Closes a collet on the mixing tube of a waterjet cutting head by hand, at 1 to 3 Nm, and carries the splash protection. Heights run down from the shoulder of the head's body, 31.5 mm across.

- Body's neck: 5/8-18 UNF thread from 3 to 11.5 mm, a 13.96 mm pilot to 16 mm, then a taper to 12.8 mm at 18 mm.
- Collet: below the neck, 13.5 mm wide, 15 degrees a side, 6.35 mm long. The nut needs spare travel to close it.
- Tube: 7.14 mm, passing right through.
- O-ring, 29.74 by 3.53 mm, covers the gap at the body.
- Guard nut: 3/4-20 UNEF, 11 mm of thread, top at 15.3 mm. Between them they clamp a disc whose back is at 28.8 mm.
- Rubber sleeve: free bore 22.2 mm, top edge at 11.8 mm; it must seal on this nut.
- Slurry all round; 3,000 yearly.

Wet fingers need a good hold, so the rim is 31.5 mm across with a diamond knurl. A plain 1.2 mm land and a chamfer at its top form half of the vee for the O-ring.

It is turned from 303 stainless. Knurl, thread, 14 mm pilot bore, cone and tube guide are cut in one chucking, so the cone runs true to the pilot. The cone has the collet's 15 degrees. With the collet just touching, 0.8 mm remains between nut and body, which closes the cone by another 0.43 mm on diameter.

Below the rim, a 23.2 mm shank stretches the rubber sleeve by 4.5%. The tail carries the 3/4-20 thread, and its flat end presses on the disc. The wall between thread relief and pilot bore is 1.65 mm. The tube guide is 7.3 mm.

The model, in CadQuery:

```python
"""Clamping nut. Origin: middle of the top face, 0.8 mm below the body's shoulder; Z points up. The rim carries a diamond knurl."""

from math import pi, radians, tan
import cadquery as cq

INCH = 25.4
NECK_THREAD = INCH * 5 / 8
TAIL_THREAD = INCH * 3 / 4
RELIEF_W, THREAD_CHAMFER = 3, 1
KNURL_DEPTH, KNURL_ANGLE, KNURL_LAND = 0.3, 30, 0.1
BODY_D = 31.5
RING_CHAMFER = 0.7  # on body and nut, the vee of the outer O-ring
NECK_L = 18
PILOT_D = 14
COLLET_D = 13.5
COLLET_ANGLE = 15
KNURL_L, NUT_TEETH = 9.5, 72
RING_LAND = 1.2  # left plain under the outer O-ring
NUT_GAP = 0.8  # travel left for closing the collet
SHANK_L, SHANK_LEAD = 4.5, 1.2
TAIL_L, TAIL_RELIEF_D = 14, 17.3
NUT_SOCKET_DEPTH, NUT_RELIEF_D, NUT_MOUTH = 12, 16.2, 16.8
CONE_END_D, GUIDE_D, GUIDE_MOUTH = 9.5, 7.3, 8.5
HOLDER_D = 23.2
BARB_ROOT_D = 22
NUT_L = KNURL_L + SHANK_L + TAIL_L
COLLET_SLOPE = tan(radians(COLLET_ANGLE))
CONE_TOP = NECK_L - NUT_GAP - (PILOT_D - COLLET_D) / 2 / COLLET_SLOPE
CONE_END = CONE_TOP + (PILOT_D - CONE_END_D) / 2 / COLLET_SLOPE


def turned(*corners):
    """The solid turned about the Z axis from a run of (diameter, z) corners."""
    points = [(0, corners[0][1]), *[(d / 2, z) for d, z in corners], (0, corners[-1][1])]
    return cq.Workplane("XZ").polyline(points).close().revolve(360, (0, 0), (0, 1))


def knurl_teeth(d, teeth, low, high):
    """The staggered rows of pyramids that stand on a knurled band."""
    pitch = pi * (d - 2 * KNURL_DEPTH) / teeth
    rows = round(2 * (high - low) * tan(radians(KNURL_ANGLE)) / pitch)
    step = (high - low) / rows

    def diamond(width):
        height = step * width / pitch
        return [(width / 2, 0), (0, height), (-width / 2, 0), (0, -height)]

    depth = KNURL_DEPTH + KNURL_LAND / 2
    tooth = (
        cq.Workplane("YZ", origin=(d / 2 - depth, 0, 0))
        .polyline(diamond(pitch - KNURL_LAND)).close()
        .workplane(offset=depth)
        .polyline(diamond(KNURL_LAND)).close()
        .loft(ruled=True)
        .val()
    )
    return cq.Workplane().newObject([
        tooth.moved(cq.Location((0, 0, low + row * step), (0, 0, 1), (n + row / 2) * 360 / teeth))
        for row in range(1, rows) for n in range(teeth)
    ])


tail = -KNURL_L - SHANK_L
knurl_root_d = BODY_D - 2 * KNURL_DEPTH

# Rim, cut down to the roots of the knurl, then the shank, on which the guard's
# mouth seals, and the threaded tail for the guard nut
nut = turned(
    (BODY_D - 2 * RING_CHAMFER, 0), (BODY_D, -RING_CHAMFER),
    (BODY_D, -RING_LAND), (knurl_root_d, -RING_LAND), (knurl_root_d, -KNURL_L),
    (HOLDER_D, -KNURL_L), (HOLDER_D, tail + SHANK_LEAD), (BARB_ROOT_D, tail),
    (TAIL_RELIEF_D, tail), (TAIL_RELIEF_D, tail - RELIEF_W),
    (TAIL_THREAD, tail - RELIEF_W), (TAIL_THREAD, THREAD_CHAMFER - NUT_L),
    (TAIL_THREAD - 2 * THREAD_CHAMFER, -NUT_L),
)

# Threaded socket, pilot bore and collet cone
nut = nut.cut(turned(
    (NUT_MOUTH, 0), (NECK_THREAD, (NECK_THREAD - NUT_MOUTH) / 2),
    (NECK_THREAD, RELIEF_W - NUT_SOCKET_DEPTH),
    (NUT_RELIEF_D, RELIEF_W - NUT_SOCKET_DEPTH), (NUT_RELIEF_D, -NUT_SOCKET_DEPTH),
    (PILOT_D, -NUT_SOCKET_DEPTH), (PILOT_D, -CONE_TOP), (CONE_END_D, -CONE_END),
))

# Tube guide
nut = nut.faces("<Z").workplane(origin=(0, 0, -NUT_L)).cskHole(GUIDE_D, GUIDE_MOUTH, 90)

result = nut.union(knurl_teeth(BODY_D, NUT_TEETH, KNURL_LAND - KNURL_L, -RING_LAND))
```
